Design the seal between a work light's clear lens and its cast housing; the target is IP65 outdoors. Take the lens centre as datum. The lens flange is 96 by 60 mm with round ears of 6.2 mm radius, blended into the straight sides at 10 mm radius, at six screws: (±48, ±30.5) and (0, ±31). It sits in a recess with 0.3 mm play all round. Round metal stops, 7 mm across at the screws, fix the gap between lens and recess floor at 1.4 mm. The LED tray opens through the middle, 86.8 by 49.3 mm at the recess floor. The lens is plastic and held only at its screws, so the seal must not bow it between them. We need 20,000 a year.

A solid rubber ring squeezed over this whole flange would push the lens up between its screws. Closed-cell silicone sponge is soft enough and still holds water back. At 2 mm thick it is squeezed to the 1.4 mm gap, which is 30 per cent, and the stops prevent more.

It is a flat part, so a steel-rule die cuts it from sheet. The outside follows the lens, ears included, and the opening is 87 by 49.5 mm, just clear of the tray. That leaves bands 4.5 mm wide at the ends and 5.25 mm along the long sides. Six 7.2 mm holes drop over the stops and locate the gasket during assembly. The narrowest web, round those holes, is 2.6 mm, which still cuts cleanly.

The part in OpenSCAD (millimetres):

```openscad
// Lens gasket.

$fn = 96;

TRAY_W = 86.5;
TRAY_H = 49;
TRAY_R = 3;
LENS_W = 96;
LENS_H = 60;
EAR_R = 6.2;
EAR_BLEND = 10;
LENS_SCREWS = [for (p = [[-48, 30.5], [0, 31], [48, 30.5]], side = [1, -1]) [p[0], side * p[1]]];
GASKET_T = 2;
STOP_D = 7;

module lens_outline() {
    offset(r = -EAR_BLEND) offset(delta = EAR_BLEND) {
        square([LENS_W, LENS_H], center = true);
        for (p = LENS_SCREWS)
            translate(p) circle(r = EAR_R);
    }
}

module window() {
    offset(r = TRAY_R) offset(delta = -TRAY_R)
        square([TRAY_W + 0.5, TRAY_H + 0.5], center = true);
}

module gasket() {
    linear_extrude(height = GASKET_T)
        difference() {
            lens_outline();
            window();
            for (p = LENS_SCREWS)
                translate(p) circle(d = STOP_D + 0.2);
        }
}

gasket();
```
